Design the seal under the end cap of a turntable's swing arm. The arm is a steel box that holds a motor and is kept under clean air, at no more than 0.1 bar, so that solvent vapour stays out.

Measured from the middle of the arm's end: the end frame is 140 wide and 120 high with 10 mm corners, and its opening is 98 wide and 106 high with 4 mm corners. The cap is a 3 mm steel sheet of the frame's outline. Four M4 screws at ±58 across and ±40 up hold it. Each passes a spacer ring, 8 mm across and 1 mm thick, which sets the gap between cap and frame. Both faces are painted and not machined.

Fitters open the cap for service. Two arms to a machine, 80 pieces a year.

Painted, unmachined faces and a thin cap call for a soft seal that closes under little force. Closed-cell foam does this, and air can't pass through its body.

The sheet is 1.5 mm thick when free. The spacer rings stop the cap at 1 mm, so the foam is always squeezed by a third, however hard the screws are pulled.

The outline follows the frame, 140 × 120, and the window its opening, 98 × 106. That leaves 7 mm of foam above and below and 21 at the sides, where the screws are. The four 8 mm holes take the spacer rings and still leave 5 mm of foam toward the opening.

At 0.1 bar the air pushes the cap with 0.01 × 98 × 106 = 104 N, or 26 N a screw. Laser cutting needs no die for 80 pieces a year.

CAD program (FreeCAD, mm):

```python
"""Cap gasket."""

import FreeCAD as App
import Part
from FreeCAD import Vector

TUBE_W = 140
TUBE_R = 10
ARM_H = 120
CAP_WAY = (98, 106)
CAP_SCREWS = [(x, z) for x in (-58, 58) for z in (-40, 40)]
GASKET_FREE = 1.5
SHIM_D = 8


def holes(points, d, depth):
    return [Part.makeCylinder(d / 2, depth, Vector(x, y, 0)) for x, y in points]


def rounded(w, h, radius, thickness):
    """A centred plate with rounded corners."""
    plate = Part.makeBox(w, h, thickness, Vector(-w / 2, -h / 2, 0))
    corners = [e for e in plate.Edges if e.BoundBox.ZLength > thickness / 2]
    return plate.makeFillet(radius, corners)


outside = rounded(TUBE_W, ARM_H, TUBE_R, GASKET_FREE)
inside = rounded(*CAP_WAY, 4, GASKET_FREE)
screw_points = CAP_SCREWS

# at its free thickness
gasket = outside.cut([inside, *holes(screw_points, SHIM_D, GASKET_FREE)])

result = gasket
Part.show(result)
```
